When a drone's battery is pushed home, something must catch its inner end, hold it down and sideways, and stop it short of a circuit board. Take the deck's top and the middle of the pack's inner end as datum. The pack is 50 wide and 48 high, weighs 0.75 kg, and arrives tipped by 1.8 degrees about the mid-height of that end before it drops flat. The board's edge lies 3.5 mm beyond the end, 6.8 mm above the deck. Screws of 2.2 mm come up through the deck 31 mm to each side and 10.5 mm before the end. Guide rails stop 31.5 mm before it. Landings reach 3 g. Quantity: 50 a year.

The pack enters at an angle, so the play inside matters more than strength: 3 g gives only 0.75 × 29.4 = 22 N.

The pocket is a hood, open to the deck, that covers the last 27 mm of the pack. Tipped by 1.8 degrees, the pack rises 27 × tan 1.8° = 0.85 mm at the mouth; I give it 1.2 mm above. Its end corners move 24 × sin 1.8° = 0.75 mm; there are 0.8 mm behind. Each side has 0.6 mm. Over the first 7 mm the mouth flares by 2 mm, to catch a pack that comes in out of line.

The end wall is 1.5 mm thick, which leaves 1.2 mm to the board. The other walls are 1.2 mm. Two 9 mm bosses take the screws. It is sintered in PA12, which also insulates.

CAD program (CadQuery, mm):

```python
"""Battery pocket. Takes the battery's inner end and stops it short of the power board; z = 0 on the deck, and the battery's inner end lies at y = -36.5, with the battery toward -y"""

import cadquery as cq

WALL = 1.5
SHEET = 1.2
BATTERY_SIZE = (50, 155, 48)
BATTERY_Y = -114
BATTERY_BACK = BATTERY_Y + BATTERY_SIZE[1] / 2
POCKET_L, POCKET_PLAY, POCKET_FLARE, POCKET_SCREW = 28, (0.6, 0.8, 1.2), (7, 2), (31, -47)
SIDES = (1, -1)

POCKET_SCREWS = [(s * POCKET_SCREW[0], POCKET_SCREW[1]) for s in SIDES]

half, end, top = BATTERY_SIZE[0] / 2 + POCKET_PLAY[0], BATTERY_BACK + POCKET_PLAY[1], BATTERY_SIZE[2] + POCKET_PLAY[2]
mouth, (flare, wider) = end - POCKET_L, POCKET_FLARE


def section(grow, y, low=0):
    x, high = half + grow, top + grow
    return cq.Wire.makePolygon(
        [cq.Vector(x, y, low), cq.Vector(x, y, high), cq.Vector(-x, y, high), cq.Vector(-x, y, low)],
        close=True,
    )


outside = cq.Solid.makeLoft(
    [section(SHEET + wider, mouth), section(SHEET, mouth + flare), section(SHEET, end + WALL)], True
)
inside = cq.Solid.makeLoft(
    [section(wider, mouth, -1), section(0, mouth + flare, -1), section(0, end, -1)], True
)

pocket = (
    cq.Workplane("XY")
    .pushPoints(POCKET_SCREWS)
    .circle(9 / 2)
    .extrude(8)
    .union(cq.Workplane(obj=outside))
    .cut(cq.Workplane(obj=inside))
    .cut(cq.Workplane("XY").pushPoints(POCKET_SCREWS).circle(1.7 / 2).extrude(7))
)

result = pocket
```
